A robot's base has a slot in which a steel block slides; a pin on the turning turret pushes the block to one end and so limits the turn. This part keeps the block in its slot. Datum: the slot's centre, on the flat land round its mouth.

- Slot: 254 × 70.25 mm, 28 mm deep. The land is 285 mm long and 126 mm wide.
- Block: foot 100 × 70 mm and 27.75 mm high; on it a nose 36 mm along the slot and 50 mm across, which rises 42 mm above the land. It travels 77 mm either way.
- Pin: 50 mm thick, on a 300 mm radius about an axis 294 mm from the datum, square to the slot. Its end passes 12 mm above the land.
- In an overrun the pin strikes the nose with up to 110 kN. The block tips, and its trailing end lifts with about 50 kN.
- Greasy, with coolant about. 3,000 a year.

The cover has to let the nose travel, hold the foot down and stay under the pin. A flat plate, 276 × 124 mm, does all three.

Its opening is 202 × 52 mm: the nose sweeps 77 + 77 + 36 = 190 mm, which leaves 6 mm at each end and 1 mm at each side. The foot is 70 mm wide, so 9 mm of it lies under the plate on either side.

Half the lift, 25 kN, acts about 16.5 mm inside the screw row. Spread over some 100 mm of edge, that bends a 9.53 mm plate to about 270 MPa. S235 would yield, so it is S355. The pin still clears the plate by 2.5 mm.

Ten M10 screws sit in two rows, 47 mm from the middle. Their heads stand higher than the pin's end, so they must lie beside its track. The closest clear it by only 0.6 mm, so the tapped holes need good position. Laser cutting gives the whole shape; powder coating keeps rust off.

CAD program (FreeCAD, mm):

```python
"""Stop cover."""

import FreeCAD as App
import Part
from FreeCAD import Vector

# trailing stop
nose = (36, 50)
travel = 77

# stop cover
long = 276
wide = 124
thick = 9.53
bolts = [(x, y) for x in range(-100, 101, 50) for y in (-47, 47)]
clearance = 11  # for M10


def oblong(long, wide, radius):
    """A block of the sheet's thickness, centred on the origin, with rounded corners."""
    block = Part.makeBox(long, wide, thick, Vector(-long / 2, -wide / 2, 0))
    corners = [e for e in block.Edges if e.BoundBox.ZLength > thick / 2]
    return block.makeFillet(radius, corners)


sheet = oblong(long, wide, 8)
opening = oblong(2 * travel + nose[0] + 12, nose[1] + 2, 4)
holes = [Part.makeCylinder(clearance / 2, thick, Vector(x, y, 0)) for x, y in bolts]

result = sheet.cut([opening] + holes)
Part.show(result)
```
